Design the lift-off lid of an outdoor electronics box. It must shed rain and come away with no wire attached. Five a year.

Sizes are from the machine's centre, x right, y rearward, heights from the frame's top. The base's outer faces are at x = −434.7 and −112.2 and y = 48.2 and 423.7. The rear right corner is cut off by a wall at 30° to the y axis, starting near (−112, 179).

The rear wall and the slanted wall belong to the base and are 148 mm high. A soft strip on their tops stands up to 151.8 and wants 1 mm of squeeze. It also runs down their free upright edges to the rims, out to x = −435.8 and −110.2, and wants the same squeeze there. The other three sides have only 26 mm rims.

Threads for M4 screws are in the rear wall, x = −281.4 and −376.4, 140.5 up, and in the left rim, y = 345 and 95, 19 up. At the front, a rubber cable entry fills x −385 to −340, from 16 to 32 up.

The lid closes three open sides and a roof and carries no load of its own, so thin sheet is enough: 1.2 mm 5052-H32, laser cut, folded and powder coated white. Corners and bend reliefs are filled with sealer before coating, because rain lands on them.

The front, right and left walls are 140 mm high and end 12 mm above the frame. They hang outside the 26 mm rims and overlap them by 14 mm, so water runs off outside. Over the two fixed walls there are only 18 mm lips, which also overlap by 14 mm. The roof's underside is at 150.8 mm and squeezes the strip by 1 mm. The left and right walls squeeze its upright ends by as much.

The left and rear faces lie 0.1 mm from the base, since the screws pull them on there. The others have 1 mm, so the lid drops on easily. The four holes are 5 mm, for some error in the folds.

A notch in the front wall, open at the bottom, slides down over the cable entry. The cables stay where they are.

The part in OpenSCAD (millimetres):

```openscad
/*
Cover. Its corners and bend reliefs are filled with seam sealer before it is coated.

Heights here are from the ground: the frame's top lies at z = 656.
*/

$fn = 96;
eps = 0.01;

CLEAR_M4 = 4.5;
BOX_LEFT = -436;
BOX_RIGHT = -110;
BOX_FRONT = 46;
BOX_REAR = 425;
BOX_KNEE = 180;
BOX_SLANT = 30;
BOX = [
    [BOX_LEFT, BOX_FRONT],
    [BOX_RIGHT, BOX_FRONT],
    [BOX_RIGHT, BOX_KNEE],
    [BOX_RIGHT - (BOX_REAR - BOX_KNEE) * tan(BOX_SLANT), BOX_REAR],
    [BOX_LEFT, BOX_REAR]
];
FRONT_WALL = 0;
SLANT_WALL = 2;
REAR_WALL = 3;
LEFT_WALL = 4;
COVER_Z = 668;
COVER_TOP = 808;
COVER_T = 1.2;
COVER_R = 1.5;
BEND_RELIEF = 1;
TRAY_T = 3;
NOTCH_X = [-385, -340];
NOTCH_TOP = 688;
FIXED_WALLS = [SLANT_WALL, REAR_WALL];
COVER_LIP = 18;
COVER_SCREWS = [  // wall, distance along it, height
    [REAR_WALL, 30, 796.5],
    [REAR_WALL, 125, 796.5],
    [LEFT_WALL, 80, 675],
    [LEFT_WALL, 330, 675]
];

COVER_ROOT = COVER_T + COVER_R;
CORNER_GAP = 0.25;
NOTCH_S = (NOTCH_X[0] + NOTCH_X[1]) / 2 - BOX_LEFT;
NOTCH_W = NOTCH_X[1] - NOTCH_X[0];

function wall_vector(k) = BOX[(k + 1) % 5] - BOX[k];
function wall_angle(k) = atan2(wall_vector(k)[1], wall_vector(k)[0]);
function half_turn(k) =
    tan(((wall_angle(k % 5) - wall_angle((k + 4) % 5) + 360) % 360) / 2);
function arc(r, from, to, n = 24) =
    [for (i = [0:n]) let (a = from + (to - from) * i / n) r * [cos(a), sin(a)]];

// x runs along the wall's outer face, y into the cover.
module on_wall(k, s, z) {
    translate([BOX[k][0], BOX[k][1], z])
        rotate(wall_angle(k))
            translate([s, 0, 0])
                children();
}

// A quarter bend, running a little into the sheet and the wall.
module bend_profile(t, r) {
    polygon(concat(
        [[eps, r + t]],
        arc(r + t, 90, 180),
        [[-r - t, -eps], [-r, -eps]],
        arc(r, 180, 90),
        [[eps, r]]
    ));
}

// A right-angled flange; beyond the bend the wall runs on to close the corners.
module fold(k, height) {
    start = COVER_ROOT * half_turn(k) + BEND_RELIEF;
    end = norm(wall_vector(k)) - COVER_ROOT * half_turn(k + 1) - BEND_RELIEF;
    more = [for (i = [k, k + 1]) BEND_RELIEF + COVER_R * half_turn(i) - CORNER_GAP];

    on_wall(k, start, COVER_TOP) {
        translate([0, COVER_ROOT, -COVER_ROOT])
            rotate([90, 0, 90])
                linear_extrude(end - start)
                    bend_profile(COVER_T, COVER_R);
        translate([-more[0], 0, -height])
            cube([end - start + more[0] + more[1], COVER_T, height - COVER_ROOT]);
    }
}

module pierce(k, s, z) {
    on_wall(k, s, z)
        rotate([90, 0, 0])
            translate([0, 0, -2 * TRAY_T])
                linear_extrude(2 * TRAY_T + eps)
                    children();
}

module rounded_rectangle(w, h, r) {
    offset(r) offset(delta = -r) square([w, h], center = true);
}

module cover() {
    difference() {
        union() {
            translate([0, 0, COVER_TOP - COVER_T])
                linear_extrude(COVER_T)
                    offset(delta = -COVER_ROOT)
                        polygon(BOX);
            for (k = [0:4])
                fold(k, len(search(k, FIXED_WALLS)) > 0 ? COVER_LIP : COVER_TOP - COVER_Z);
        }
        pierce(FRONT_WALL, NOTCH_S, COVER_Z)
            rounded_rectangle(NOTCH_W, 2 * (NOTCH_TOP - COVER_Z), 2);
        for (screw = COVER_SCREWS)
            pierce(screw[0], screw[1], screw[2])
                circle(d = CLEAR_M4 + 0.5);
    }
}

cover();
```
